- Rear half of the cover that closes a switchgear panel's floor round three power cables.
- Datum, in mm: x from the panel's middle, y from its front; the part lies on the floor sheet.
- The floor's opening reaches x ±288 up to y 248, and x ±376 from there to y 373. The floor is flat out to x ±391 and has an M4 stud at x 0, y 385.
- The cover's front half ends at y 224, on the axes of the cables. These stand at x -210, 0 and 210, are 45 thick, and sit in rubber grommets made for a hole of 80 in a 2 mm sheet.
- Control wires come up at x -340, y 330, in a grommet for a hole of 60.
- Each cable is a single core with 1250 A at 50 Hz. It is already laid and has its plug on when the cover is closed.
- Damp, dusty trench below; 400 a year.

The material follows from the current. Each hole surrounds a single core with 1250 A, and a steel plate there would be magnetised at 50 Hz and run hot. Aluminium 5052 isn't magnetic, and needs no coating over a damp trench.

The plate is cut by laser from 2 mm sheet, the thickness that the grommets' grooves take, and stays flat. Its front edge runs through the cables' axes, with three half circles of 80 mm. It can therefore be pushed up to cables that already have their plugs on; a closed hole would have to be threaded over them.

At 776 x 173 mm it laps the floor by 24 mm at the back and 12 mm at each side, and ends 3 mm short of where the floor's flat part ends. The hole for the M4 stud is 5.5 mm, which leaves 0.75 mm each way to close the joint against the front half. That is too wide for a plain M4 nut, whose face may be only 5.9 mm across and would sit on a ring of 0.2 mm. A zinc-plated washer ISO 7093 M4, 12 mm wide and 1 mm thick, therefore goes under the nut; it still laps the plate by over 2 mm all round when the play is used up. The 60 mm hole for the control wires lies wholly in this half, so their grommet stays put when the front half is taken out.

The model, in OpenSCAD:

```openscad
// Gland plate.

$fn = 96;

SCREW_HOLE = 5.5;  // round an M4 stud; its nut needs a washer 12 wide
SHEET = 2;
WIRE_X = -340;  // the control wiring runs up the left side
WIRE_Y = 330;
WIRE_HOLE = 60;
GLAND_W = 776;  // split along the cables
GLAND_Y = 397;  // rear edge
GLAND_LAP = 24;
GLAND_STUD = [0, GLAND_Y - GLAND_LAP / 2];
GLAND_R = 5;
POLE_PITCH = 210;
PHASES = [-POLE_PITCH, 0, POLE_PITCH];
CABLE_Y = 224;
CABLE_HOLE = 80;

module gland_outline() {
    translate([-GLAND_W / 2 + GLAND_R, CABLE_Y + GLAND_R])
        offset(r = GLAND_R)
            square([GLAND_W - 2 * GLAND_R, GLAND_Y - CABLE_Y - 2 * GLAND_R]);
}

// Not steel, which the single-core cables would heat
module gland_half() {
    linear_extrude(SHEET)
        difference() {
            gland_outline();
            for (x = PHASES)
                translate([x, CABLE_Y]) circle(d = CABLE_HOLE);
            translate([WIRE_X, WIRE_Y]) circle(d = WIRE_HOLE);
            translate(GLAND_STUD) circle(d = SCREW_HOLE);
        }
}

gland_half();
```
